Three adjusting screws per cylinder throttle its exhaust air: 12,000 a year. Each sits in a stepped hole, measured outward from the edge of a 4 mm seat:

- chamber 5.5 mm across up to 2.5
- air way from the side, centred at about 3, so that it also cuts into the thread: 4.5 mm across at two of the screws, 2 mm at the third
- M6 x 0.5 thread from 2.5 to 7.9
- floor of the seal bore at 8.1
- seal bore, 7 mm, from 8.6 to 12.0
- retaining ring, inner face at 12.7, which must stop the screw when it is fully open

The seal is a 5 x 1 O-ring. The first two turns from shut should open about 2 mm² for fine setting, and four turns about 12 mm². It must shut on the seat, not on the floor. Air pressure is 1.0 MPa. The setting must survive vibration, and fitters turn it with a hexagon key from outside.

Four turns of a 0.5 mm pitch give 2 mm of travel, so the top stands at 10.7, 2 mm below the ring.

The tip tapers at 10 degrees a side over 1 mm, from 4 to 3.65 mm. After two turns the gap round it is 12.6 - 10.5 = 2.1 mm². After four turns the tip is clear of the seat and about 12 mm² is open. Above the taper the stem is waisted to 3.2 mm so that side air can pass round it.

The head, 6.9 mm across, carries the O-ring in a groove of 5.35 mm root. The cord is squeezed from 1 to 0.83 mm, which seals and also holds the setting by friction. The collar below it is bevelled, so the taper meets its seat before the collar reaches the floor.

It is turned from free-cutting steel, which suits fine threads and grooves at this number, then blackened. The socket is broached for a 2.5 mm key.

The part in FreeCAD (millimetres):

```python
"""Needle. Its origin is where the taper meets the seat's edge. The stem is waisted, so that the air passes round it."""

import math

import FreeCAD as App
import Part
from FreeCAD import Vector

NEEDLE_KEY = 2.5
RING_T = 0.8
RING_GROOVE_W = 0.9
RING_GROOVE_R = 26.6
NEEDLE_THREAD = 6
SEAT_D = 4
SEAT_R = 14
NEEDLE_TRAVEL, NEEDLE_CONE, NEEDLE_TAPER_L = 2, 10, 1
NEEDLE_POINT_D, NEEDLE_STEM_D, NEEDLE_STEM_Z, NEEDLE_THREAD_Z, NEEDLE_NECK_D, NEEDLE_NECK_W = 4.2, 3.2, 0.8, 3.3, 5.2, 0.9
NEEDLE_HEAD_D = 6.9
NEEDLE_COLLAR_D = 6.6
NEEDLE_LAND = 0.6
NEEDLE_GROOVE_D = 5.35
NEEDLE_GROOVE_W = 1.3
NEEDLE_COLLAR_BEVEL = 0.2  # keeps the collar off the bore's floor, so that the taper seats first
NEEDLE_SOCKET_L, NEEDLE_PILOT_D, NEEDLE_PILOT_L = 2, 2.55, 2.3
RING_R = RING_GROOVE_R + RING_GROOVE_W - RING_T
NEEDLE_TOP = RING_R - NEEDLE_TRAVEL - SEAT_R
NEEDLE_GROOVE_Z = NEEDLE_TOP - NEEDLE_LAND - NEEDLE_GROOVE_W
NEEDLE_HEAD_Z = NEEDLE_GROOVE_Z - NEEDLE_LAND
DRILL_POINT = 0.3  # of the diameter, at 118 degrees


def slope(degrees):
    return math.tan(math.radians(degrees))


def about_z(stations):
    """The half section through stations (z, diameter), to be revolved about Z."""
    points = [Vector(d / 2, 0, z) for z, d in stations]
    return Part.Face(Part.makePolygon([*points, points[0]]))


def groove(start, width, land_d, root_d):
    return [(start, land_d), (start, root_d), (start + width, root_d), (start + width, land_d)]


def blind_hole(d, depth):
    section = about_z([(0, 0), (0, d), (-depth, d), (-depth - DRILL_POINT * d, 0)])
    return section.revolve(Vector(0, 0, 0), Vector(0, 0, 1), 360)


NEEDLE_TAPER = [(-NEEDLE_TAPER_L, SEAT_D - 2 * NEEDLE_TAPER_L * slope(NEEDLE_CONE)), ((NEEDLE_POINT_D - SEAT_D) / 2 / slope(NEEDLE_CONE), NEEDLE_POINT_D)]
NEEDLE_THREAD_TIP = [(NEEDLE_THREAD_Z, NEEDLE_THREAD - 0.7), (NEEDLE_THREAD_Z + 0.35, NEEDLE_THREAD)]
NEEDLE_COLLAR = [(NEEDLE_HEAD_Z, NEEDLE_THREAD), (NEEDLE_HEAD_Z + NEEDLE_COLLAR_BEVEL, NEEDLE_COLLAR_D)]

section = about_z([(-NEEDLE_TAPER_L, 0), *NEEDLE_TAPER, *groove(NEEDLE_STEM_Z, NEEDLE_THREAD_Z - NEEDLE_STEM_Z, NEEDLE_POINT_D, NEEDLE_STEM_D)[:3], *NEEDLE_THREAD_TIP,
                   *groove(NEEDLE_HEAD_Z - NEEDLE_NECK_W, NEEDLE_NECK_W, NEEDLE_THREAD, NEEDLE_NECK_D)[:3], *NEEDLE_COLLAR,
                   *groove(NEEDLE_GROOVE_Z, NEEDLE_GROOVE_W, NEEDLE_COLLAR_D, NEEDLE_GROOVE_D)[:3], (NEEDLE_GROOVE_Z + NEEDLE_GROOVE_W, NEEDLE_HEAD_D),
                   (NEEDLE_TOP - 0.1, NEEDLE_HEAD_D), (NEEDLE_TOP, NEEDLE_HEAD_D - 0.2), (NEEDLE_TOP, 0)])
needle = section.revolve(Vector(0, 0, 0), Vector(0, 0, 1), 360)

corner_r = NEEDLE_KEY / 2 / math.cos(math.radians(30))
corners = [Vector(corner_r * math.cos(math.radians(60 * i)), corner_r * math.sin(math.radians(60 * i)), NEEDLE_TOP) for i in range(6)]
socket = Part.Face(Part.makePolygon([*corners, corners[0]])).extrude(Vector(0, 0, -NEEDLE_SOCKET_L))
needle = needle.cut(socket)
needle = needle.cut(blind_hole(NEEDLE_PILOT_D, NEEDLE_PILOT_L).translated(Vector(0, 0, NEEDLE_TOP)))

result = needle.removeSplitter()
Part.show(result)
```
